Each flank of a robot's forearm has a toothed belt running to the wrist. A cover keeps chips, oil mist and fingers off it. Lengths count back from the wrist axis, heights from the forearm's centre line.

- Seat: flat, rounded at 50 mm radius about the wrist axis, and running 342 mm back at 100 mm height. A 1 mm gasket lies between.
- M4 threads at 52, 178 and 328 mm, each 37 mm above and below the centre line.
- Pulleys: 34 mm across, standing 16 mm above the gasket. One is on the wrist axis. The other is 220.5 mm back on the left flank and 280.5 mm back on the right.
- Motor plates: one centred on each of those other pulleys, 58 mm long and 86 mm high, standing 4 mm above the gasket. Their screw heads stand 8.8 mm above it and reach 40 mm above and below the centre line.
- A snap-in plug of 58 x 22 mm closes a slot in the cover's top, centred 298 mm back. It reaches 4.1 mm down from the top's outer face.
- The forearm moves fast among people's fixtures, so nothing may stick out to catch.
- 2,400 a year, two on each robot.

Both flanks have the same seat and screws, and only one pulley moves. A cover that is symmetric about the centre line and clears either pulley serves both sides, so one mould makes all 2,400. It is injection-moulded in ABS V0 with 2.5 mm over the top.

The height is 22 mm. Inside, 19.5 mm is free, 3.5 mm more than the pulleys need. The room narrows upward, but is still 91 mm high at the top of the motor plates and 87 mm at the top of their screw heads, which need 86 and 80 mm. The sides slope at 22° and the upper edge is rounded 5 mm, so the cover glances off what it touches and leaves the mould easily.

Six pockets take the screw heads down to a floor 3 mm thick, with 4.6 mm holes. No screw head stands proud, and the screws press close to the gasket.

The gate sits on a small land at the rim's outer edge, where its stub cannot touch the gasket. The top also has a slot of 58 x 22 mm for the plug, which clears the right flank's motor pulley by 1.9 mm.

The model, in CadQuery:

```python
"""Side cover.

X runs forward, with the wrist axis at X = 600; Y = 0 is the forearm's centre line, and Z = 0 the face on the gasket.
"""

import math
import cadquery as cq

FOREARM = 600
DRAFT = 1.5
PLASTIC_WALL = 2.5
BODY_REAR = 258
SIDE_COVER = 22
SIDE_SCREWS = [(x, z) for x in (272, 422, 548) for z in (-37, 37)]
WINDOW = [(284, 0, 11), (320, 0, 11)]
CHEEK_R = 50
REAR_R = 20


def side_prism(inset, height, edge):
    """The cover's outline, moved in by inset and extruded with sloping sides and a rounded far edge."""
    half, r = CHEEK_R - inset, REAR_R - inset
    return (
        cq.Workplane("XY")
        .moveTo(BODY_REAR + REAR_R, -half)
        .lineTo(FOREARM, -half)
        .threePointArc((FOREARM + half, 0), (FOREARM, half))
        .lineTo(BODY_REAR + REAR_R, half)
        .tangentArcPoint((-r, -r))
        .lineTo(BODY_REAR + inset, -half + r)
        .tangentArcPoint((r, -r))
        .close()
        .extrude(height, taper=SIDE_SLOPE)
        .faces(">Z").edges().fillet(edge)
    )


def screw_cones(radius, end):
    """Drafted round pegs at the screws, narrowing from the cover's top down to end."""
    depth = SIDE_COVER - end
    cone = cq.Solid.makeCone(
        radius, radius - depth * math.tan(math.radians(DRAFT)), depth,
        cq.Vector(0, 0, SIDE_COVER), cq.Vector(0, 0, -1),
    )
    return cq.Workplane("XY").pushPoints(SIDE_SCREWS).eachpoint(lambda loc: cone.moved(loc), True)


SIDE_SLOPE = 22
GATE_AT, GATE_HALF, GATE_HIGH = 454, 6, 1.6  # an upright land on the rim's outer edge keeps the gate's vestige off the gasket


def side_cover_skin():
    land = (
        cq.Workplane("XY", origin=(GATE_AT, 1.25 - CHEEK_R, 0))
        .placeSketch(cq.Sketch().rect(2 * GATE_HALF + 3, 2.5).vertices().fillet(1))
        .extrude(GATE_HIGH + 0.2, taper=0.5)
    )
    skin = side_prism(0, SIDE_COVER, 5).union(land)
    for cone in screw_cones(4.8, 3).vals():
        skin = skin.cut(cq.Workplane(obj=cone))
    return skin


def side_cover_room():
    room = side_prism(2.7, SIDE_COVER - PLASTIC_WALL, 2.5)
    for cone in screw_cones(6.8, 0).vals():
        room = room.cut(cq.Workplane(obj=cone))
    return room


(window_rear, _, window_r), (window_front, _, _) = WINDOW
window = (
    cq.Workplane("XY", origin=((window_rear + window_front) / 2, 0, SIDE_COVER - 5))
    .slot2D(window_front - window_rear + 2 * window_r, 2 * window_r)
    .extrude(5)
)
screw_holes = cq.Workplane("XY").pushPoints(SIDE_SCREWS).circle(2.3).extrude(3)

result = side_cover_skin().cut(side_cover_room()).cut(screw_holes).cut(window)
```
